A small camera looks out of a quadcopter's nose between two upright side plates. Design the side plate; the same piece serves left and right.

Datum: the floor's top face, straight below the camera's pivot.

- Camera: 33 g, 42 mm wide over its side bosses. Each side has an M2 thread at the pivot, 23.1 mm up, and another 13 mm below it when the camera is level.
- The pilot sets the tilt by hand from level to 40 degrees up. It must stop at both ends and hold in flight.
- Floor: 3 mm thick, with slots 2.6 x 6.96 mm at 0 and 46 mm aft.
- Deck: underside 62 mm up on posts, 2.5 mm thick, with a slot 2.6 x 7.1 mm at 11 mm aft.
- Free length: 30 mm ahead to 67 mm aft.
- The plate must not rattle.
- 4,000 a year.

A flat plate can do all of this, so it is routed from 2.5 mm phenolic laminate, which suits the 2.6 mm slots.

The pivot screw has a 2.2 mm hole. The lower screw runs in an arc slot of 13 mm radius that spans 40 degrees, so its ends are the stops, and both screws clamp the camera. The slot's forward end leaves only 1.5 mm to the plate's front edge, which is the weak spot in a crash.

Two 7 mm tabs are pressed into the floor's 6.96 mm slots, and one drops loosely into the deck. The body is 62.1 mm tall, 0.1 mm more than the posts, so closing the deck squeezes the plate and stops rattle. Round reliefs beside each tab let the shoulders sit flat on floor and deck. The tabs end just short of the outer faces. The plate also has a window, a group of 4 mm holes and a notch at its foot.

CAD program (FreeCAD, mm):

```python
"""Camera plate. Drawn flat: x runs aft, y up. The brief's datum is at x = -146, y = 5.2."""

import math
import FreeCAD as App
import Part
from FreeCAD import Vector

M2_CLEAR = 2.2
BUTTON = {3: (5.7, 1.65, 2), 4: (7.6, 2.2, 2.5)}  # ISO 7380: head, its height, key
FLOOR_T = 3
DECK_T = 2.5
CAGE_H = 62
FLOOR_Z = BUTTON[4][1]  # the craft stands on the heads of the arm screws
ARM_Z = FLOOR_Z + FLOOR_T
DECK_Z = ARM_Z + CAGE_H
CAMERA_Y, CAMERA_Z = -146, 28.3
TILT_MAX = 40
LOCK_R = 13  # second screw, below the pivot
CHEEK_T = 2.5
CHEEK_FRONT, CHEEK_REAR = -157, -88
CHEEK_TOP_TABS, CHEEK_FOOT_TABS, TAB_L = (-135,), (-146, -100), 7
TAB_RELIEF = 1.1
CHEEK_PINCH = 0.1  # taller than the posts, so that the deck screws clamp both plates
CHEEK_NOTCH = (-137, -110, 3)
CHEEK_WINDOW = [(-152, 35, 1.5), (-140, 35, 1.5), (-140, 53, 1.5), (-152, 61, 1.5)]
VENT_AT, VENT_D, VENT_PITCH = (-118, 28), 4, 6


def rounded(corners):
    """A plate through corners (x, y, radius)."""
    ends = []
    for before, (x, y, r), after in zip(corners[-1:] + corners[:-1], corners, corners[1:] + corners[:1]):
        p = Vector(x, y, 0)
        a = (Vector(before[0], before[1], 0) - p).normalize()
        b = (Vector(after[0], after[1], 0) - p).normalize()
        half = math.acos(max(-1, min(1, a.dot(b)))) / 2
        run = r / math.tan(half)
        ends.append((p + a * run, p + (a + b).normalize() * (r / math.sin(half) - r), p + b * run) if r else (p,))
    edges = []
    for this, following in zip(ends, ends[1:] + ends[:1]):
        if len(this) == 3:
            edges.append(Part.Arc(*this).toShape())
        edges.append(Part.LineSegment(this[-1], following[0]).toShape())
    return Part.Face(Part.Wire(edges)).extrude(Vector(0, 0, CHEEK_T))


def polar(centre, radius, angle):
    a = math.radians(angle)
    return centre + Vector(radius * math.cos(a), radius * math.sin(a), 0)


def hole(centre, diameter):
    return Part.makeCylinder(diameter / 2, CHEEK_T, centre)


foot, middle, top = ARM_Z - CHEEK_PINCH / 2, ARM_Z + CAGE_H / 2, DECK_Z + CHEEK_PINCH / 2
cheek = rounded([(CHEEK_FRONT, foot, 1), (CHEEK_REAR, foot, 1), (CHEEK_REAR, ARM_Z + 12, 6), (CHEEK_REAR - 8, middle, 20),
                 (CHEEK_REAR, DECK_Z - 12, 6), (CHEEK_REAR, top, 1), (CHEEK_FRONT, top, 1)])

tab_shapes, cuts = [], []
for tabs, z, height, out in ((CHEEK_TOP_TABS, top, DECK_T, 1), (CHEEK_FOOT_TABS, foot, FLOOR_T, -1)):
    half_l, tip = out * TAB_L / 2, z + out * (height - 0.2)
    for y in tabs:
        tab_shapes.append(rounded([(y - half_l, z, 0), (y + half_l, z, 0), (y + half_l, tip, 0.5), (y - half_l, tip, 0.5)]))
        for side in (1, -1):
            cuts.append(hole(Vector(y + side * (TAB_L / 2 + TAB_RELIEF), z, 0), 2 * TAB_RELIEF))  # relief for the cutter

notch_front, notch_rear, notch_h = CHEEK_NOTCH
cuts.append(rounded([(notch_front, foot - notch_h, 2), (notch_rear, foot - notch_h, 2),
                     (notch_rear, foot + notch_h, 2), (notch_front, foot + notch_h, 2)]))
cuts.append(rounded(CHEEK_WINDOW))

camera = Vector(CAMERA_Y, CAMERA_Z, 0)
inner, outer = LOCK_R - M2_CLEAR / 2, LOCK_R + M2_CLEAR / 2
start, end = -90 - TILT_MAX, -90
swing = Part.Wire([
    Part.Arc(polar(camera, outer, start), polar(camera, outer, (start + end) / 2), polar(camera, outer, end)).toShape(),
    Part.Arc(polar(camera, outer, end), polar(polar(camera, LOCK_R, end), M2_CLEAR / 2, end + 90),
             polar(camera, inner, end)).toShape(),
    Part.Arc(polar(camera, inner, end), polar(camera, inner, (start + end) / 2), polar(camera, inner, start)).toShape(),
    Part.Arc(polar(camera, inner, start), polar(polar(camera, LOCK_R, start), M2_CLEAR / 2, start - 90),
             polar(camera, outer, start)).toShape(),
])
cuts.append(Part.Face(swing).extrude(Vector(0, 0, CHEEK_T)))  # its ends stop the tilt
cuts.append(hole(camera, M2_CLEAR))

vent = Vector(VENT_AT[0], VENT_AT[1], 0)
cuts.append(hole(vent, VENT_D))
for pitches, first in ((1, 30), (math.sqrt(3), 0), (2, 30)):
    for i in range(6):
        cuts.append(hole(polar(vent, pitches * VENT_PITCH, first + 60 * i), VENT_D))

result = cheek.cut(cuts).fuse(tab_shapes).removeSplitter()
Part.show(result)
```
